- Inside a robot's hollow beam a small cable chain follows a trolley. This part carries the chain's resting run, its fixed end and two limit switches.
- Datum: x from the inner face of the rear cross member, y from the beam's middle plane, z from the underside of the beam's side tube.
- The side tube's inner wall is at y = -112. The front cross member begins at x = 1,530.
- The chain is 52 wide, centred on y = -78. Two M5 screws hold its fixed end at x = 689, y = -91 and -65.
- M12 switches stand upright at x = 44 and 1,486, y = -62.
- The moving trolley passes beside this part at y = -40, and beneath it 19 mm below the datum.
- Load: chain and cables, a few kilograms.
- 300 a year.

A long, lightly loaded support suits a folded sheet: 3 mm DC01, laser-cut and bent once to an L. The upright leg, 40 mm high, lies against the tube's inner wall, where it is welded. It also stiffens the 1,514 mm length and guides the chain on that side.

The floor runs from y = -112 to -48. The chain's free edge is at -52, so it lies fully on the sheet, and the trolley still passes 8 mm away. The cross members are welded to the tube, and their beads, some 5 mm wide, stand in the corners beyond the leg's ends. A tray that filled the 1,530 mm between them would land on these beads and couldn't seat against the wall. So it stops 8 mm short at each end, 3 mm clear of the beads. For welding, an 8 mm flat bar, stood upright between the rear cross member and the floor's end, beside the bead, sets the holes at their places from the datum. It must be some 40 mm high and lie against the cross member's flat face, which begins only 16 mm up, above a rounded edge.

Two 6.4 mm holes take pressed-in M5 nuts, so the chain's screws go in from above and nobody has to hold a nut under the floor. The switches pass through 12.5 mm holes and are set for height with nuts on both faces.

CAD program (OpenSCAD, mm):

```openscad
// Chain tray.

$fn = 96;

REACH_RANGE = [-525, 725];
BEAM_W = 390;
COVER_T = 2;
TUBE_W = 80;
COVER_PLAY = 1;  // beside each tube, for paint and the scatter of the weldment
TUBE_Y = BEAM_W / 2 - COVER_T - COVER_PLAY - TUBE_W / 2;
GAP_Y = TUBE_Y - TUBE_W / 2;
CROSS_W = 50;
CROSS_X = [585, 2165];
WRIST_X = 1275;
REACH_SWITCHES = [for (i = [0, 1]) [WRIST_X + REACH_RANGE[i] + [-1, 1][i] * 96, -62]];  // the wrist disc passes under them, 4 past the range and 6 before the buffers
CARRIER_SCREWS = 13;
INNER_END = 45;
END_SCREW = 14;  // from an end link's tip
INNER_Y = -78;
INNER_FIXED_X = 1330;
TRAY_T = 3;
TRAY_H = 40;
TRAY_EDGE_Y = -48;
TRAY_X = [CROSS_X[0] + CROSS_W / 2, CROSS_X[1] - CROSS_W / 2];
TRAY_GAP = 8;  // at each end, for the weld beads of the cross members
CLINCH_SHANK = 6.4;
INNER_SCREWS = [for (s = [-1, 1]) [END_SCREW - INNER_END, INNER_Y + s * CARRIER_SCREWS]];
eps = 0.1;

function arc(c, r, from, to) =
    let (n = $fn / 4)
    [for (i = [0 : n]) let (a = from + (to - from) * i / n) c + r * [cos(a), sin(a)]];

module holes(d, places) {
    for (p = places)
        translate([p[0], p[1], -eps])
            cylinder(d = d, h = TRAY_T + 2 * eps);
}

// Section of the bent sheet; r is the inside radius.
module folded(t, r) {
    bend = [-GAP_Y + r + t, r + t];
    polygon(concat(
        [[-GAP_Y, TRAY_H]],
        arc(bend, r + t, 180, 270),
        [[TRAY_EDGE_Y, 0], [TRAY_EDGE_Y, t]],
        arc(bend, r, 270, 180),
        [[-GAP_Y + t, TRAY_H]]
    ));
}

module tray() {
    difference() {
        translate([TRAY_GAP, 0, 0])
            rotate([90, 0, 90])
                linear_extrude(TRAY_X[1] - TRAY_X[0] - 2 * TRAY_GAP)
                    folded(TRAY_T, TRAY_T);
        holes(CLINCH_SHANK, [for (p = INNER_SCREWS) [INNER_FIXED_X + p[0] - TRAY_X[0], p[1]]]);
        holes(12.5, [for (p = REACH_SWITCHES) [p[0] - TRAY_X[0], p[1]]]);
    }
}

tray();
```
